Four of these boards lie one above another in the front wall of a dog kennel, between a corner post and a door jamb. They keep out rain and wind.

- Datum: the post's inner face. The jamb's face is 374 mm away.
- Both uprights have a vertical groove, 12.4 mm wide and 6 mm deep, for the board ends. No glue may be used there; one skew nail from inside holds each end to its upright, at the pitch below.
- The courses repeat every 66 mm. The boards above and below will be given whatever edges are chosen here.
- Rain strikes one face. Water must not stand in the joints.
- Moisture content can rise by 8 points after fitting, and each point widens pine by about 0.3 %.
- 40,000 a year.

Swelling sets the section. A board about 64 wide grows 64 x 2.4 % = 1.5 mm, so the shoulder stops at 64.2 and leaves 1.8 below the next course.

The joint is a tongue 3 thick and 6 high in a slot 3.4 wide and 6 deep. With the gap open, the tongue still reaches 4.2 into the slot, and its tip has the same 1.8 to grow. The tongue is on the upper edge so that water drains off it rather than collecting in a slot.

The board is 12 thick, which leaves 0.4 in the grooves for stain and play. The weather face is eased back by 3 toward each joint. Of the 9 left there, the slot leaves two lips of 2.8.

At 385 long, each end enters its groove by 5.5 and keeps 0.5 of play. The pine is moulded in long lengths and crosscut, so every board has the same profile.

CAD program (FreeCAD, mm):

```python
"""Long board: x runs along the grain from mid-length, 187 mm from the post's inner face,
y inward from the weather face and z up from the lower edge."""

import math

import FreeCAD as App
import Part
from FreeCAD import Vector

WIDTH = 770
POST_W = 35
SPAN = WIDTH - 2 * POST_W
GROOVE_D = 6
END_PLAY = 0.5
BOARD_T = 12
COURSE = 66
EASE = 3
EASE_H = 14
TONGUE_T, TONGUE_H, SLOT_W, SWELL = 3, 6, 3.4, 1.8  # each board has room to swell by 2.8 %
TONGUE_Y = (EASE + BOARD_T) / 2
ENTRY = GROOVE_D - END_PLAY
WALL_L = SPAN + 2 * ENTRY
DOOR_X = 163
DOOR_W = 218
JAMB_W = 30
NOTCH_W = DOOR_W + 2 * (JAMB_W - ENTRY)
LONG_L = (WALL_L - NOTCH_W) / 2 + DOOR_X

shoulder = COURSE - SWELL

# the face is eased toward each joint
ease_r = (EASE**2 + EASE_H**2) / (2 * EASE)
half_angle = math.asin(EASE_H / ease_r) / 2
mid_y = ease_r * (1 - math.cos(half_angle))
mid_h = EASE_H - ease_r * math.sin(half_angle)

x0 = -LONG_L / 2
joints = Part.makePolygon([
    Vector(x0, EASE, 0),
    # slot
    Vector(x0, TONGUE_Y - SLOT_W / 2, 0),
    Vector(x0, TONGUE_Y - SLOT_W / 2, TONGUE_H),
    Vector(x0, TONGUE_Y + SLOT_W / 2, TONGUE_H),
    Vector(x0, TONGUE_Y + SLOT_W / 2, 0),
    Vector(x0, BOARD_T, 0),
    Vector(x0, BOARD_T, shoulder),
    # tongue
    Vector(x0, TONGUE_Y + TONGUE_T / 2, shoulder),
    Vector(x0, TONGUE_Y + TONGUE_T / 2, shoulder + TONGUE_H),
    Vector(x0, TONGUE_Y - TONGUE_T / 2, shoulder + TONGUE_H),
    Vector(x0, TONGUE_Y - TONGUE_T / 2, shoulder),
    Vector(x0, EASE, shoulder),
])

# eased face
upper_ease = Part.Arc(
    Vector(x0, EASE, shoulder),
    Vector(x0, mid_y, shoulder - mid_h),
    Vector(x0, 0, shoulder - EASE_H),
).toShape()
flat = Part.LineSegment(Vector(x0, 0, shoulder - EASE_H), Vector(x0, 0, EASE_H)).toShape()
lower_ease = Part.Arc(
    Vector(x0, 0, EASE_H),
    Vector(x0, mid_y, mid_h),
    Vector(x0, EASE, 0),
).toShape()

profile = Part.Wire(joints.Edges + [upper_ease, flat, lower_ease])
long_board = Part.Face(profile).extrude(Vector(LONG_L, 0, 0))

result = long_board
Part.show(result)
```
